- Top half of the ball-shaped housing of a 325 g pet camera. It should look like a cat's head and survive 0.5 m falls indoors.
- Datum: floor z = 0, front -y, left +x. Ball centre at z = 40, skin radius 47.5 mm.
- Lower shell: level seam at z = 40, with a lip from 45.2 to 46.3 mm radius, 1.5 mm high. Four 2 mm thread-forming screws rise 6.6 mm from it at 42.3 mm radius, 14, 41, 139 and 166 degrees from +x toward the back.
- Visor: its wedge has a round tip at y = -5.5; the brow rises forward at 30 degrees. Its flange, 46.1 mm in radius, reaches 1.8 mm under this shell.
- Two barbs behind the brow, at x = ±9, y = -31, z = 63, hold the front down.
- A 20 mm speaker faces up near (28, -4, 79).
- A toy knob sits at y = 21.5 with a 4.2 mm upright plug ending at z = 76.5.
- Openings at the back: 30 x 12 mm at z = 41.5; 6 x 5 mm at x = -21.5, z = 41.2.
- Port board, behind the wide opening: top at z = 40.5, with a USB-C receptacle, 9 x 3.3 mm, at x = -7.5 and a memory card socket, 13.9 x 1.9 mm, at x = 5.8. A silicone flap closes that opening; its back lies at y = 43.5.
- 60,000 a year.

The shell takes knocks and carries most of the product's looks, so I mould it in ABS with a 2 mm wall. Parted at the seam, the half ball draws straight up.

The ears are hollow and part of the shell. Their roots blend into the ball with 6 mm, and their insides are rounded by 1 mm, where a fall would start a crack. The 37 speaker holes in the left ear run straight up along the draw, so they need no slide. The right ear repeats them for looks only, 0.9 mm deep in the middle and 0.4 mm at the rim of the pattern.

Four bosses take the screws. Their 0.5 mm root radius webs them to the wall. No screw can stand at the front, so two loops hang under the brow and snap over the barbs; one slide from the front pierces both.

The rebate leaves the lip 0.1 mm at its side and 0.2 mm above, so the shells meet at the skin. Over the visor's flange 1.3 mm of wall remains.

The part in build123d (millimetres):

```python
"""Upper shell."""

from functools import cache
from math import radians, tan
from build123d import *

BALL_R, WALL = 47.5, 2
SEAM_Z = 40  # the ball's centre and the level seam
DRAFT, PIN_DRAFT, SHUT_DRAFT = 0.75, 0.55, 3
ROOT_R = WALL / 4
LIP_IN, LIP_R, LIP_H, SEAM_BREAK = 45.2, 46.3, 1.5, 0.25  # lip of the lower shell
SHELL_SCREW_R, SHELL_SCREW_ANGLES = 42.3, (14, 41, 139, 166)
EAR = [(11.2, -7), (11.4, 12), (10.8, 29), (16.5, 37.2), (28.5, 30.5), (35.8, 16), (38.8, 1), (35.5, -11.5), (25, -18), (15, -15)]  # from above
EAR_BLEND, EAR_EDGE = 6, 0.5
EAR_DOME_R, EAR_DOME_AT = 120, Vector(-36, 20, -19.5)  # the face of the left ear is part of this sphere
GRILLE_AT, GRILLE_ROWS, GRILLE_PITCH, GRILLE_HOLE = Vector(28.2, -3.5, 79.1), (3, 5, 7, 7, 7, 5, 3), 3, 1.2  # the holes run straight up, along the draw
GRILLE_BLIND = 0.9  # the right ear has no speaker: its middle hole is so deep, the outer ones less
HOOK_X = 9
HOOK_Y = -30.5
HOOK_Z = 63.2
HOOK_W = 6
HOOK_T = 1.2
WAVE_TILT, WAVE_RADII, WAVE_SPAN, WAVE_W, WAVE_DEPTH = 52, (2.2, 4, 5.8, 7.7), 76, 0.5, 0.4  # sign on the forehead
KNOB_Y = 21.5
KNOB_PLUG, KNOB_SOCKET_Z = 4.2, 76.5  # the knob is screwed from inside
PORT_W, PORT_H, PORT_Z, PORT_R = 30, 12, 41.5, 3  # opening at the back; a fingertip reaches the card
BEZEL_X = 18.3
BEZEL_Y = 43.5
BEZEL_T = 1.3
KEY_W = 6
KEY_H = 5
KEY_R = 1
KEY_X = -21.5
KEY_Z = 41.2
VISOR_TIP_Y = -5.5
BROW_SLOPE, BROW_R, CHIN_SLOPE, CHIN_R = 30, 15.3, 16, 12.2  # the visor's wedge, from the side
FLANGE_R, FLANGE_W = 46.1, 1.8  # lies in a rebate of the shells
THIN = 1.4  # floor of the knob's socket
PORT_BOARD_Z = 39.5
USB_AT = (-7.5, 40.1)
CARD_AT = (5.8, 34.8)
USB_W, USB_H = 9, 3.3  # USB-C receptacle
CARD_SOCKET_W = 13.9
CARD_SOCKET_H = 1.9
BOARD_T = 1
PILOT = 1.6
CLEAR = 2.4
BOSS_D = 4.2
CENTRE = Vector(0, 0, SEAM_Z)
SHELL_SCREWS = [Vector(SHELL_SCREW_R, 0, 0).rotate(Axis.Z, a) for a in SHELL_SCREW_ANGLES]


def ball(r, at=(0, 0, 0), pole=(0, 0, 1), seam=(0, 1, 0)):
    return Plane(at, x_dir=seam, z_dir=pole) * Solid.make_sphere(r)


def upper_ball(r):
    return ball(r, CENTRE, (0, -7, 1), (0, -1, -7))


def block(x0, x1, y0, y1, z0, z1):
    return Solid.make_box(x1 - x0, y1 - y0, z1 - z0, Plane((x0, y0, z0)))


def post(d, tip, root, draft=DRAFT):
    """A boss or a cored hole, d across at its tip, growing toward its root."""
    way = Vector(root) - Vector(tip)
    plane = Plane(tip, z_dir=way)
    return Solid.make_cone(d / 2, d / 2 + way.length * tan(radians(draft)), way.length, plane) if draft else Solid.make_cylinder(d / 2, way.length, plane)


def cored(d, mouth, end):
    """A hole that a core pin forms, d across at its mouth."""
    return post(d, mouth, end, -PIN_DRAFT)


def rib(x0, x1, y0, y1, tip, root, draft=DRAFT):
    """A wall or pocket along z with that outline at its tip, growing toward its root."""
    h, way = abs(root - tip), 1 if root > tip else -1
    g = h * tan(radians(draft))
    plane = Plane((x0, y1 if way > 0 else y0, tip), x_dir=(1, 0, 0), z_dir=(0, -way, 0))
    return Solid.make_wedge(x1 - x0, h, y1 - y0, -g, -g, x1 - x0 + g, y1 - y0 + g, plane)


def inside_corners(solid):
    """The edges where two faces meet in a sharp inside corner."""
    def is_hollow(edge):
        a, *b = (face.normal_at(edge @ 0.5) for face in faces[edge])
        return bool(b) and a.get_angle(b[0]) > 10 and solid.is_inside(edge @ 0.5 + (a - b[0]).normalized() * 0.05)

    faces = {}
    for face in solid.faces():
        for edge in face.edges():
            faces.setdefault(edge, []).append(face)
    return solid.edges().filter_by(is_hollow)


def on_ear(near, inset):
    """The plane that touches an ear's face near that point, inset below its skin; z points out."""
    dome = Vector(EAR_DOME_AT.X if near.X > 0 else -EAR_DOME_AT.X, EAR_DOME_AT.Y, EAR_DOME_AT.Z)
    out = (near - dome).normalized()
    back = Vector(1, 0, 0).cross(out).normalized() * -1
    return Plane(dome + out * (EAR_DOME_R - inset), x_dir=back.cross(out), z_dir=out)


def ear_outline(z, grow):
    points = [Vector(x, y, z) for x, y in EAR]
    outward = [(a - b).normalized().cross(Vector(0, 0, 1)) for a, b in zip(points[-1:] + points, points[1:] + points[:1])]
    return Wire([Edge.make_spline([p + n * grow for p, n in zip(points, outward)], periodic=True)])


@cache
def crown(inset):
    """The ball with both ears, inset below the skin."""
    ear = Solid.make_loft([ear_outline(SEAM_Z + 12, 1.5 - inset), ear_outline(SEAM_Z + 62, -0.3 - inset)], ruled=True)
    skin = upper_ball(BALL_R - inset).fuse(ear, ear.mirror(Plane.YZ))
    roots = [e for e in skin.edges() if abs((e @ 0.4 - CENTRE).length - BALL_R + inset) < 0.01 and abs((e @ 0.4).X) > 5]
    skin = skin.fillet(EAR_BLEND + inset, roots)
    for side in (1, -1):
        skin &= ball(EAR_DOME_R - inset, (side * EAR_DOME_AT.X, EAR_DOME_AT.Y, EAR_DOME_AT.Z), (0, 1, 0), (0, 0, -1))
    rims = [e for f in skin.faces().filter_by(GeomType.SPHERE).sort_by(SortBy.AREA)[:2] for e in f.edges()]
    if inset == WALL:  # inside the ears
        return skin.fillet(WALL / 2, rims)
    return skin.fillet(EAR_EDGE - inset, rims) if inset < EAR_EDGE else skin


def wedge(grow, reach=70):
    """The visor's opening, right across, about the ball's centre."""
    with BuildPart() as part:
        with BuildSketch(Plane.YZ):
            with BuildLine():
                brow = CenterArc((VISOR_TIP_Y - BROW_R, 0), BROW_R + grow, 0, 90 - BROW_SLOPE)
                chin = CenterArc((VISOR_TIP_Y - CHIN_R, 0), CHIN_R + grow, CHIN_SLOPE - 90, 90 - CHIN_SLOPE)
                Polyline(brow @ 1, brow @ 1 + brow % 1 * reach, chin @ 0 - chin % 0 * reach, chin @ 0)
            make_face()
        extrude(amount=reach, both=True)
    return part.part


def back_opening(x, z, w, h, r, front=36, back=70):
    with BuildPart() as part:
        with BuildSketch(Plane.XZ.offset(-front)) as outline:  # widest at the seam
            side = [(w / 2 - abs(v - SEAM_Z) * tan(radians(SHUT_DRAFT + 0.5)), v) for v in (z - h / 2, SEAM_Z, z + h / 2)]
            Polygon(*[(x + u, v) for u, v in side], *[(x - u, v) for u, v in reversed(side)], align=None)
            fillet(outline.vertices().group_by(Axis.Y)[0] + outline.vertices().group_by(Axis.Y)[-1], r)
        extrude(amount=front - back)
    return part.part


def back_openings():
    return [back_opening(0, PORT_Z, PORT_W, PORT_H, PORT_R, 41.5), back_opening(KEY_X, KEY_Z, KEY_W, KEY_H, KEY_R, 37)]


def bezel(tip, root):
    """One shell's half of the wall behind the port flap; the port board passes between the two."""
    return rib(-BEZEL_X, BEZEL_X, BEZEL_Y - BEZEL_T, BEZEL_Y, tip, root, 0.6) & ball(BALL_R - WALL / 2, CENTRE, seam=(0, -1, 0))


def hook_windows():
    """The windows in the brow's loops, out to the front."""
    return [block(x - HOOK_W / 4 - 0.1, x + HOOK_W / 4 + 0.1, -60, HOOK_Y + 1.5, HOOK_Z, HOOK_Z + 3) for x in (HOOK_X, -HOOK_X)]


def wave_sign():
    """The grooves on the forehead, drawn straight up."""
    plane = Plane(CENTRE + Vector(0, -BALL_R, 0).rotate(Axis.X, -WAVE_TILT), x_dir=(1, 0, 0), z_dir=Vector(0, -1, 0).rotate(Axis.X, -WAVE_TILT))
    with BuildSketch() as sign:
        Circle(WAVE_RADII[0] + WAVE_W / 2)
        Circle(WAVE_RADII[0] - WAVE_W / 2, mode=Mode.SUBTRACT)
        for r in WAVE_RADII[1:]:
            for middle in (0, 180):
                SlotArc(Edge.make_circle(r, start_angle=middle - WAVE_SPAN / 2, end_angle=middle + WAVE_SPAN / 2), WAVE_W)
    return [Solid.extrude(Pos(0, 0, 1) * (plane * face), (0, 0, -3.5)).cut(upper_ball(BALL_R - WAVE_DEPTH)) for face in sign.faces()]


def grille(side):
    plane, middle = on_ear(Vector(side * GRILLE_AT.X, GRILLE_AT.Y, GRILLE_AT.Z), 0), (len(GRILLE_ROWS) - 1) / 2
    return [plane.from_local_coords(((i - middle) * GRILLE_PITCH, (j - (n - 1) / 2) * GRILLE_PITCH, 0)) for i, n in enumerate(GRILLE_ROWS) for j in range(n)]


@cache
def make_upper_shell():
    with BuildPart() as shell:
        add(crown(0))
        add(crown(WALL), mode=Mode.SUBTRACT)
        add(block(-60, 60, -60, 60, -20, SEAM_Z), mode=Mode.SUBTRACT)
        add([post(BOSS_D, at + CENTRE, at + (0, 0, 90), 0.6) & crown(WALL / 2) for at in SHELL_SCREWS])  # bosses, which their root radius webs to the wall
        add(post(KNOB_PLUG + 2.6, (0, KNOB_Y, KNOB_SOCKET_Z - THIN), (0, KNOB_Y, 88)) & upper_ball(BALL_R - WALL / 2))  # the knob's socket
        board_top = PORT_BOARD_Z + BOARD_T
        add(port_wall := bezel(board_top + 0.5, SEAM_Z + 20))  # it leaves the card no way but its socket
        fillet(inside_corners(shell.part), ROOT_R)
        add([cored(PILOT, at + CENTRE, at + CENTRE + (0, 0, 15)) for at in SHELL_SCREWS], mode=Mode.SUBTRACT)
        add([post(KNOB_PLUG + 0.1, (0, KNOB_Y, KNOB_SOCKET_Z), (0, KNOB_Y, 88), PIN_DRAFT), post(CLEAR, (0, KNOB_Y, 70), (0, KNOB_Y, 80), 0)], mode=Mode.SUBTRACT)
        with BuildSketch(Plane.XZ):  # rebate for the lip, and the seam's broken edge
            with Locations((0, SEAM_Z)):
                Polygon((LIP_IN - 0.2, -1), (LIP_R + 0.1, -1), (LIP_R + 0.05, LIP_H + 0.2), (LIP_IN - 0.2, LIP_H + 0.2), align=None)
                Polygon((BALL_R - SEAM_BREAK - 1, -1), (BALL_R + 1, -1), (BALL_R + 1, SEAM_BREAK + 1), align=None)
        add(revolve(axis=Axis.Z, mode=Mode.PRIVATE).cut(block(-BEZEL_X, BEZEL_X, 0, 60, 0, 100) & upper_ball(BALL_R - WALL / 4)), mode=Mode.SUBTRACT)
        add(Pos(CENTRE) * wedge(0), mode=Mode.SUBTRACT)
        add(Pos(CENTRE) * wedge(FLANGE_W + 0.3) & upper_ball(FLANGE_R + 0.1), mode=Mode.SUBTRACT)
        add([opening.cut(port_wall) for opening in back_openings()], mode=Mode.SUBTRACT)
        for (x, _), w, h in ((USB_AT, USB_W, USB_H), (CARD_AT, CARD_SOCKET_W, CARD_SOCKET_H)):
            add(rib(x - w / 2 - 0.2, x + w / 2 + 0.2, BEZEL_Y - 3, BEZEL_Y + 0.3, board_top + h + 0.2, board_top), mode=Mode.SUBTRACT)
        with BuildSketch(Plane.YZ.offset(CARD_AT[0])):  # lead-in for the card
            with Locations((BEZEL_Y, board_top + CARD_SOCKET_H + 0.2)):
                Polygon((-0.6, -0.1), (0.2, -0.1), (0.2, 0.9), align=None)
        extrude(amount=CARD_SOCKET_W / 2, both=True, mode=Mode.SUBTRACT)
        for x in (HOOK_X, -HOOK_X):
            add(rib(x - HOOK_W / 2, x + HOOK_W / 2, HOOK_Y - HOOK_T / 2, HOOK_Y + HOOK_T / 2, HOOK_Z - 1.8, SEAM_Z + 36, 0.6) & upper_ball(BALL_R - WALL / 2))
            fillet(shell.edges(Select.NEW), ROOT_R)
        add(hook_windows(), mode=Mode.SUBTRACT)
        add([post(GRILLE_HOLE, p - Vector(0, 0, 4.5), p + (0, 0, 1.5), 0) for p in grille(1)], mode=Mode.SUBTRACT)
        add([post(GRILLE_HOLE, p - Vector(0, 0, GRILLE_BLIND), p + (0, 0, 1.5), 0) for p in grille(-1)], mode=Mode.SUBTRACT)
        add(wave_sign(), mode=Mode.SUBTRACT)
    return shell.part


result = make_upper_shell()
```
